Two sprung jaws hold a phone by its long edges. Both are to be the same piece, turned half round, so 400,000 a year. Origin: the clamp's centre at its rear face; x outward along the travel, z toward the phone, y across.
- Clamp body: ends at x 28.9. A lane at y 5.1 to 14.3, z 1.8 to 9, guides the jaw and is open at that end.
- Travel: 22 outward. A fixed peg, x 3.6 to 7.6 and 3 wide, stands in the lane's floor up to z 3.5.
- Extension spring, 5 across, 0.6 wire, along y 9.7, z 6.2: hooked to the body at x -23.5, 44 long when shut, pulling 6 to 14 N.
- Phone: back at z 12.2, up to 12 thick.
- Two silicone pads, centres at y ±17, z 18.2, 0.9 thick, each with a plug 5.8 x 7.6 x 3.6.
- Worst outward pull: 50 N.

A jaw that tilts in its lane would stick, so the tongue is long: 51 mm, of which 29 are still guided when the jaw is fully out. It has 0.2 mm of play to each wall of the lane.

The tongue is a trough, and the spring lies inside it, hooked on a post at x 20.5. A slot in its floor rides over the peg. The slot's end meets the peg after 22 mm, with 50 / (3 × 1.5) = 11 MPa at the worst pull.

The head has two fingers, 43 mm over both, with a valley between them. Hooks at the tips start 12 mm ahead of the phone's back and reach 1.4 past the pads' faces. They are thin and will be knocked, so the jaw is PC-ABS.

It is injection moulded. The head draws along the travel, and two slides form the tongue, which needs parallel sides. Pockets core the lower part of the head to walls of about 2 to 3 mm, and two more, 5.2 x 7, grip the pads' plugs. Beside and above those two, the fingers stay solid, up to 5 mm thick. They cool last and can sink there; a grained outer face hides slight sinks.

The part in build123d (millimetres):

```python
"""Jaw."""

import math
from build123d import *

DRAFT = 0.6  # degrees, on deep walls along a pull
CUT = Mode.SUBTRACT
ALONG_X = Plane.YZ  # sketches in (y, z), drawn out toward +x
TO_FRONT = Plane.XZ  # sketches in (x, z), drawn out toward -y
CLAMP_X = 28.9
CLAMP_FLOOR = 1.8
CLAMP_RIM = 9
LANE, LANE_PLAY = (5.1, 14.3), 0.2
JAW_X, JAW_Y, JAW_TIP, JAW_VALLEY, JAW_HOOK, JAW_TRAVEL = 36.9, 21.5, 26.1, 14.6, 26.6, 22
JAW_HOOK_ROOT, JAW_HOOK_T = 2.3, 1.1  # a phone 12 thick lies between the back pad and the hooks
JAW_PLUG = (5.2, 7, 3.6)
JAW_PAD_AT = (17, 18.2)
TONGUE_END, CHANNEL_W, CHANNEL_FLOOR, STOP_PEG, STOP_PEG_W = -22.4, 5.5, 3.6, (3.6, 7.6), 3
JAW_POST = 20.5
POST_W = 2.2
POST_NOSE = 0.8
SPRING_D = 5
SPRING_WIRE = 0.6


def slope(angle):
    return math.tan(math.radians(angle))


LANE_Y = sum(LANE) / 2
SPRING_Z = CHANNEL_FLOOR + SPRING_D / 2 + 0.1
POST_FOOT = SPRING_Z - SPRING_WIRE  # each hook lies on a pedestal


def peg(at, d, z0, z1, mode=Mode.ADD, draft=DRAFT, on=Plane.XY):
    """A round boss or hole, d across at z0, that narrows toward z1 by its draft."""
    x, y = tuple(at)[:2]
    start = Plane(on.from_local_coords((x, y, z0)), x_dir=on.x_dir, z_dir=on.z_dir * math.copysign(1, z1 - z0))
    h = abs(z1 - z0)
    add(Solid.make_cone(d / 2, d / 2 - h * slope(draft), h, start) if draft else Solid.make_cylinder(d / 2, h, start), mode=mode)


def pad(xs, ys, z0, z1, mode=Mode.ADD, draft=DRAFT, r=0, on=Plane.XY):
    """A rib, block or pocket that spans xs and ys at z0 and narrows toward z1 by its draft; r rounds its corners."""
    ends = []
    for z, less in ((z0, 0), (z1, abs(z1 - z0) * slope(draft))):
        with BuildSketch(on.offset(z), mode=Mode.PRIVATE) as end, Locations((sum(xs) / 2, sum(ys) / 2)):
            size = abs(xs[1] - xs[0]) - 2 * less, abs(ys[1] - ys[0]) - 2 * less
            RectangleRounded(*size, r - less) if r else Rectangle(*size)
        ends.append(end.sketch.face())
    loft(ends, ruled=True, mode=mode)


def prism(points, z0, z1, mode=Mode.ADD, draft=0, r=0, on=Plane.XY):
    """A polygon drawn out from z0 to z1, narrowing by its draft; r rounds its corners."""
    with BuildSketch(on.offset(z0), mode=Mode.PRIVATE) as outline:
        Polygon(*points, align=None)
        if r:
            fillet(outline.vertices(), r)
    extrude(outline.sketch, amount=abs(z1 - z0), dir=on.z_dir * math.copysign(1, z1 - z0), taper=draft, mode=mode)


def in_lane(width):
    return LANE_Y - width / 2, LANE_Y + width / 2


def jaw_pockets(mode=CUT):
    """The jaw's head is cored from its inner side, with a pocket for each pad."""
    for way in (-1, 1):
        y, z = way * JAW_PAD_AT[0], JAW_PAD_AT[1]
        pad((y - JAW_PLUG[0] / 2, y + JAW_PLUG[0] / 2), (z - JAW_PLUG[1] / 2, z + JAW_PLUG[1] / 2), CLAMP_X, CLAMP_X + JAW_PLUG[2] + 1, mode, r=1, on=ALONG_X)
    prism([(3.4, 2.3), (3.4, 12.4), (-10, 12.4), (-10.8, 13.2), (-19.6, 13.2), (-19.6, 8.7), (-13.6, 2.3)], CLAMP_X, JAW_X - 2.6, mode, 1, 0.8, ALONG_X)
    prism([(15.6, 5.4), (19.6, 9), (19.6, 13.2), (15.6, 13.2)], CLAMP_X, JAW_X - 2.6, mode, 1, 0.6, ALONG_X)


def root_core(mode=CUT):
    """The pocket in the jaw's back that cores the root of its tongue."""
    pad((CLAMP_X + 1.2, JAW_X - 2.7), (LANE_Y - 3.9, LANE_Y + 3.1), 0, JAW_VALLEY - 2.6, mode, r=1)


def nose_window(mode=CUT):
    """The room under the nose of the jaw's post, which the mould reaches through the tongue."""
    pad((JAW_POST + POST_W, JAW_POST + POST_W + POST_NOSE + 0.4), in_lane(POST_W + 0.4), SPRING_Z + 1, 0, mode, -DRAFT)


upper = [(14.4, 0.3), (JAW_Y, 7.9), (JAW_Y, JAW_TIP), (13.8, JAW_TIP), (9, JAW_VALLEY)]
outline = upper + [(-y, z) for y, z in reversed(upper)]
crown, apex, front = 52, 10, CLAMP_RIM - LANE_PLAY
with BuildPart() as jaw:
    prism(outline, CLAMP_X, JAW_X + 1, draft=1, r=1.8, on=ALONG_X)
    peg((JAW_X - crown, apex), 2 * crown, -30, 30, Mode.INTERSECT, 0, TO_FRONT)
    chamfer(jaw.faces().sort_by(Axis.X)[-1].edges(), 1.1)
    prism([(JAW_X - 2.3, JAW_VALLEY + 0.6), (JAW_X + 0.3, JAW_VALLEY - 4.6), (JAW_X + 0.3, JAW_VALLEY + 0.6)], -8.6, 8.6, CUT, on=TO_FRONT)
    with BuildPart():  # the hooks at the finger tips
        prism(outline, CLAMP_X, JAW_HOOK, r=1.8, on=ALONG_X)
        hook = [(CLAMP_X, JAW_TIP - JAW_HOOK_ROOT), (CLAMP_X, JAW_TIP + 1), (JAW_HOOK + 1.4, JAW_TIP + 1), (JAW_HOOK, JAW_TIP - 0.4), (JAW_HOOK, JAW_TIP - JAW_HOOK_T)]
        prism(hook, -30, 30, Mode.INTERSECT, on=TO_FRONT)
    jaw_pockets()
    # Hollow tongue with the spring's channel, its hooked post and the slot for the stop peg
    pad((TONGUE_END, CLAMP_X + 1), (LANE[0] + LANE_PLAY, LANE[1] - LANE_PLAY), front, CLAMP_FLOOR + LANE_PLAY, r=0.8)
    pad((TONGUE_END - 1, JAW_POST + POST_W + 3.2), in_lane(CHANNEL_W), front, POST_FOOT, CUT)
    pad((TONGUE_END - 1, JAW_POST), in_lane(CHANNEL_W - 0.07), POST_FOOT, CHANNEL_FLOOR, CUT)
    pad((JAW_POST, JAW_POST + POST_W + POST_NOSE), in_lane(POST_W), POST_FOOT, front, r=0.5)
    nose_window()
    pad((STOP_PEG[0] - JAW_TRAVEL, STOP_PEG[1] + 0.3), in_lane(STOP_PEG_W + 2 * LANE_PLAY), 0, CHANNEL_FLOOR + 0.1, CUT, 0)
    root_core()

result = jaw.part
```
